Shaft for a direct-drive drone motor whose outer bell turns. The bell passes its torque straight to the propeller, so the shaft only guides the rotor and holds it down: 147 N of lift at 3800 rpm.

Heights from the arm axis, up positive:

- bearings: two 6001 (12 × 28 × 8), at −0.5 to 7.5 and 29 to 37, their outer rings fixed in the stator's carrier, their inner rings a j5 push fit on the shaft;
- a 1.5 mm shim from 37 to 38.5, its thickness chosen at assembly to leave the rotor 0.1 mm of end play;
- bell cap: bore 12.5 from 38.5 to 45, pressed on the shaft for good before the bearings go on;
- propeller hub: sits on the cap at 45 and centres on the shaft in a recess 16.1 wide and 3.5 deep;
- below the lower bearing: a DIN 471 ring for 12 mm shafts, with 0.1 mm of play, and free room down to about −10.

Cooling air brings spray and dust past it. 1800 a year.

Lift pulls the bell up, so the shaft needs a stop at each end: one above the cap and one below the lower bearing.

The upper stop is a head, 16 mm across and 3 high. The cap lifts against it, and the press fit doesn't have to carry the thrust alone. The same head centres the propeller hub, with 0.1 mm of play on the diameter.

Below the head the seat is 12.54 mm, 0.04 over the cap's bore, with a 0.8 mm lead. The rest is 12 mm, to j5 where the bearings sit, so both bearings slide up from below without touching the press seat.

The ring's groove is 11.5 mm across and 1.1 wide, with its top at −0.55. Its lower wall, at −1.65, leaves the 1 mm ring 0.15 mm of play with a shim of exactly 1.5 mm; one 0.05 mm thicker brings that to 0.1. The shaft ends at −4, which leaves 2.35 mm of metal under the groove. Stress there is slight: 147 N on 104 mm² is 1.4 MPa.

All of it is turned from one bar of 303 stainless, which cuts freely. I passivate it, since plating would upset the fits.

The part in build123d (millimetres):

```python
"""Rotor shaft."""

from build123d import *

SPLIT = 0.5  # the lower bearing's underside lies this far below the arm axis
SHAFT_D = 12
CAP_UNDER = 38.5
SEAT_Z = 45
SHAFT_HEAD, SHAFT_HEAD_H, SHAFT_END = 16, 3, -4
EXTERNAL_CIRCLIP_GROOVE = 11.5
CLIP_GROOVE, CLIP_GROOVE_W, CLIP_TOP = EXTERNAL_CIRCLIP_GROOVE, 1.1, -SPLIT - 0.05
UP, DOWN = (Align.CENTER, Align.CENTER, Align.MIN), (Align.CENTER, Align.CENTER, Align.MAX)


def outline(points, inset=0.0, radius=0.0):
    """A polygon, with round corners if a radius is given, moved inward by inset."""
    turning = sum(a[0] * b[1] - a[1] * b[0] for a, b in zip(points, points[1:] + points[:1]))
    with BuildSketch() as shape:
        Polygon(*(points if turning > 0 else points[::-1]), align=None)
        if radius:
            fillet(shape.vertices(), radius)
        if inset:
            offset(amount=-inset, kind=Kind.INTERSECTION)
    return shape.sketch


def turned(points):
    """The half section of a round piece about z, from (radius, z) points."""
    return Plane.XZ * outline(points)


CAP_BORE = 12.5
SHAFT_SEAT, SHAFT_SEAT_Z = CAP_BORE + 0.04, CAP_UNDER + 0.2  # the press seat; the bearing seats pass the cap's bore freely

with BuildPart() as shaft:
    with Locations((0, 0, SEAT_Z)):
        Cylinder(SHAFT_HEAD / 2, SHAFT_HEAD_H, align=UP)
        Cylinder(SHAFT_D / 2, SEAT_Z - SHAFT_END, align=DOWN)
    chamfer(shaft.edges().group_by(Axis.Z)[0] + shaft.edges().group_by(Axis.Z)[-1], 0.5)
    revolve(turned([(0, SHAFT_SEAT_Z), (SHAFT_D / 2, SHAFT_SEAT_Z), (SHAFT_SEAT / 2, SHAFT_SEAT_Z + 0.8), (SHAFT_SEAT / 2, SEAT_Z), (0, SEAT_Z)]), Axis.Z)
    revolve(turned([(CLIP_GROOVE / 2, CLIP_TOP), (SHAFT_D, CLIP_TOP), (SHAFT_D, CLIP_TOP - CLIP_GROOVE_W), (CLIP_GROOVE / 2, CLIP_TOP - CLIP_GROOVE_W)]), Axis.Z, mode=Mode.SUBTRACT)

result = shaft.part
```
